The lid of a drone's electronics hub has to keep out rain and dust to IP54, and it is taken off for service.
- Below: the rim of a sintered plastic housing. It is 150 × 200 mm outside and 2.5 mm wide, and each corner is cut off by 6 mm across and 5 mm along.
- Above: a flat aluminium lid.
- Eight M3 screws, all inside the rim, pull the lid down on metal posts. These leave a gap of 0.7 mm over the plastic.
- The rim isn't machined, so its height varies a little.
- The lid's skin is thin in places and must not be bowed.
- 100 a year.

Metal posts set the gap, so the seal can't be tightened further; it has to bring its own pressure. Closed-cell foam 1 mm thick is squeezed to 0.7 mm, or 30%. That follows an as-sintered rim and needs far less force than solid rubber, so the lid stays flat between its screws.

The ring is as wide as the rim, 2.5 mm, and follows its cut corners. The screws lie inside it, so the ring itself has no holes that could leak. It is one closed ring without a joint, for the same reason. But the screws' own holes lead through the lid into the dry side, where the ring can't guard them. Each screw's head must therefore be bedded in sealant, afresh each time the lid goes on; without it the hub misses IP54.

Such a narrow ring is floppy. It is therefore bonded to the lid, which keeps it in line each time the hub is opened. A laser cuts it from sheet, which suits 100 a year without a cutting die.

The model, in build123d:

```python
"""Hub gasket."""

import math
from build123d import *

HUB_HALF = 75
HUB_END = 100
HUB_WALL = 2.5
HUB_FLOOR = -22.5
DECK_Z = 62.5
FOAM_T, FOAM_GAP = 1, 0.7  # the gasket's thickness: free, and squeezed
HUB_TOP = DECK_Z - FOAM_GAP
HUB_FACETS = [(HUB_FLOOR, 43, 15), (33, 61, 7), (44, 69, 5), (HUB_TOP, 69, 5)]  # height, half width of the end panel, how far its facets fall back
CUT = Mode.SUBTRACT


def sin(a):
    return math.sin(math.radians(a))


def cos(a):
    return math.cos(math.radians(a))


def both_ends(side):
    """An outline from its half at positive x."""
    return [*side, *[(-p[0], *p[1:]) for p in side[::-1]]]


def contour(points):
    """A flat face through corners (x, y) or (x, y, radius)."""
    spots, turns = [Vector(p[0], p[1]) for p in points], []
    for k, p in enumerate(points):
        here, r = spots[k], p[2] if len(p) > 2 else 0
        a, b = (spots[k - 1] - here).normalized(), (spots[(k + 1) % len(spots)] - here).normalized()
        half = a.get_angle(b) / 2
        reach = r * cos(half) / sin(half)
        turns.append((here + a * reach, here + (a + b).normalized() * (r / sin(half) - r), here + b * reach) if r else (here,))
    edges = []
    for turn, following in zip(turns, turns[1:] + turns[:1]):
        if len(turn) == 3:
            edges.append(Edge.make_three_point_arc(*turn))
        if (following[0] - turn[-1]).length > 1e-6:
            edges.append(Edge.make_line(turn[-1], following[0]))
    face = Face(Wire(edges))
    return face if face.normal_at().Z > 0 else -face


def hub_plan(z, panel, fall, wall=0):
    side = [(panel - wall / 2, wall - HUB_END), (HUB_HALF - wall, fall + wall - HUB_END)]
    return Plane.XY.offset(z) * contour(both_ends(side + [(x, -y) for x, y in side[::-1]]))


with BuildPart() as gasket:
    extrude(hub_plan(0, *HUB_FACETS[-1][1:]), amount=FOAM_T)
    extrude(hub_plan(0, *HUB_FACETS[-1][1:], HUB_WALL), amount=FOAM_T, mode=CUT)

result = gasket.part
```
